Clear front of a lamp and camera window on a tool that works inside steel pipe.

- Seat: a recess in a plastic hood, 157.6 x 79.6 mm with 5.8 mm corners. The opening behind it is 142 x 65 mm.
- Twelve M2.5 cap screws, with 4.5 mm heads, pass through the pane and the hood into the plate behind. From the centre they are at (±74.5, ±35.3), (±22.5, ±36.5) and (±75, ±20.5) mm.
- The screws are 25 mm long; 18.5 mm of that lies in the hood. They are set with medium threadlocker.
- Camera and white LEDs both work through it.
- Rain, grinding dust and knocks on the way into the pipe, 0 to 40 °C. Sealant on the seat is allowed.
- 12 a year, and spares.

Knocks decide the material. Glass of this size would break at the first hard one, and acrylic tends to crack from holes near an edge; here the material left outside some holes is only about 1.5 mm. Clear polycarbonate takes both. Bare, it would soon be scratched dull as grinding dust is wiped off, so the sheet is bought with a hard coat on both faces.

The pane is 157 x 79 mm, 0.3 mm clear of the recess all round, so it can grow when warm. It overlaps the opening by at least 7 mm, which gives the sealant a land and keeps the screws outside the light.

At 3 mm thick it leaves 25 - 18.5 - 3 = 3.5 mm of each screw for the plate behind. The holes are 2.9 mm, loose enough that the screws do not wedge the plastic, and the heads bear flat on the surface, with no countersink to split it. Liquid threadlocker cracks polycarbonate under stress, so it is put into the plate's threads before the pane is laid on, and the screws go in dry.

It is milled from sheet with the masking film still on, so the faces keep their clarity and need no polishing.

The part in CadQuery (millimetres):

```python
"""Lamp pane."""

import cadquery as cq


def four(x, y):
    return [(x, y), (-x, y), (-x, -y), (x, -y)]


HOOD_SCREWS = four(74.5, 35.3) + four(22.5, 36.5) + four(75, 20.5)
PANE = (157, 79)
PANE_T = 3
PANE_CORNER = 5.5
CLEAR = {2: 2.4, 2.5: 2.9, 3: 3.4, 4: 4.5, 5: 5.5, 6: 6.6, 8: 9}

pane = (
    cq.Workplane("XY")
    .box(*PANE, PANE_T, centered=(True, True, False))
    .edges("|Z")
    .fillet(PANE_CORNER)
    .faces(">Z")
    .workplane(origin=(0, 0, PANE_T))
    .pushPoints(HOOD_SCREWS)
    .hole(CLEAR[2.5])
)

result = pane
```
